Inside a sensing fingertip, a fabric pressure array has to lie on something soft and curved. That support is your part.

Heights are from the outer face of the pad, x from the joint end of the tip. Above the core is the rigid nail, printed in PLA, with a flat underside at a height of 6 mm. At the joint end its end plate, 3 mm thick, reaches down to the outer face. A vibration disc, 10 mm across, sits flush in the nail's underside at x = 9.5 and must feel what the pad feels. Behind the disc is a hollow in which it can bend, and its leads run from there to the nail's side in a groove 1.4 mm wide, open below. Below the core goes the array: a stack 1 mm thick, 13 mm round the curve and 12.5 along the finger, from x = 3.25 to 15.75. A separate silicone cap then closes the pad and needs about 2 mm of thickness under the array. The nail is 18 mm wide, with a half-round tip from x = 11 to 20, and the cap's side walls stand on it too. Three pits in the nail, 1.6 mm across, anchor the cap: one on each side, 7 mm from the middle, and one at the tip. Fingertip force is 1.8 N. Twenty a year.

The 6 mm between nail and outer face has to be shared. The array takes 1 and the cap about 2, so the core can be 2.8 mm high at its middle; that leaves 2.2 for the cap.

Its underside is an arch of 11 mm radius. At 12.2 mm wide, the arc measures 12.9 mm, which supports practically the whole 13 mm of fabric, and it leaves 2.9 mm of nail on each side for the cap's walls. The round tip cuts that to 1.2 mm at the core's front corners, so the cap's wall is only about 1 mm thick there, which can still be cast in silicone. The edges are still 0.95 mm thick, so the fabric doesn't touch the nail. The length is 12.6 mm, from x = 3.2 to 15.8, just beyond the array at both ends. The 0.2 mm left to the end plate is too thin for a mould wall, so the silicone may fill it.

I cast it in silicone directly on the nail, over the disc. With no air gap between them, vibration passes from the pad through the rubber to the disc. Silicone doesn't stick to bare PLA or brass, so nail and disc are primed first. It would also run through the lead groove into the hollow and keep the disc from bending. So the disc is glued in all round, and the groove is stopped, from the disc's edge to just past the core, with a dab of the same silicone, thickened and cured before the casting. Two pegs on the mould close the side pits, which begin only 0.1 mm from the core. The arch is the same all along its length, so flat-cut fabric lies on it without creases.

CAD program (FreeCAD, mm):

```python
"""Pad core."""

import math
import FreeCAD as App
import Part
from FreeCAD import Vector

FINGER_W, FINGER_T = 18, 15
FINGER_R = FINGER_W / 2
CROWN_Z = FINGER_T - FINGER_R
SENSOR_X = 9.5
ARCH_R, ARCH_H, ARCH_W, ARCH_L = 11, 2.8, 12.2, 12.6  # the fabric array lies on this arch
ARCH_Z = CROWN_Z - ARCH_H + ARCH_R


def make_pad_core():
    """Cast on the nail: an arch of silicone over the disc, on which the fabric array is laid."""
    x = SENSOR_X - ARCH_L / 2
    y = ARCH_W / 2
    side_z = ARCH_Z - math.sqrt(ARCH_R**2 - y**2)
    left, right = Vector(x, -y, side_z), Vector(x, y, side_z)
    arch = Part.Arc(left, Vector(x, 0, ARCH_Z - ARCH_R), right).toShape()
    sides = Part.makePolygon([right, Vector(x, y, CROWN_Z), Vector(x, -y, CROWN_Z), left])
    profile = Part.Face(Part.Wire([arch] + sides.Edges))
    return profile.extrude(Vector(ARCH_L, 0, 0))


result = make_pad_core()
Part.show(result)
```
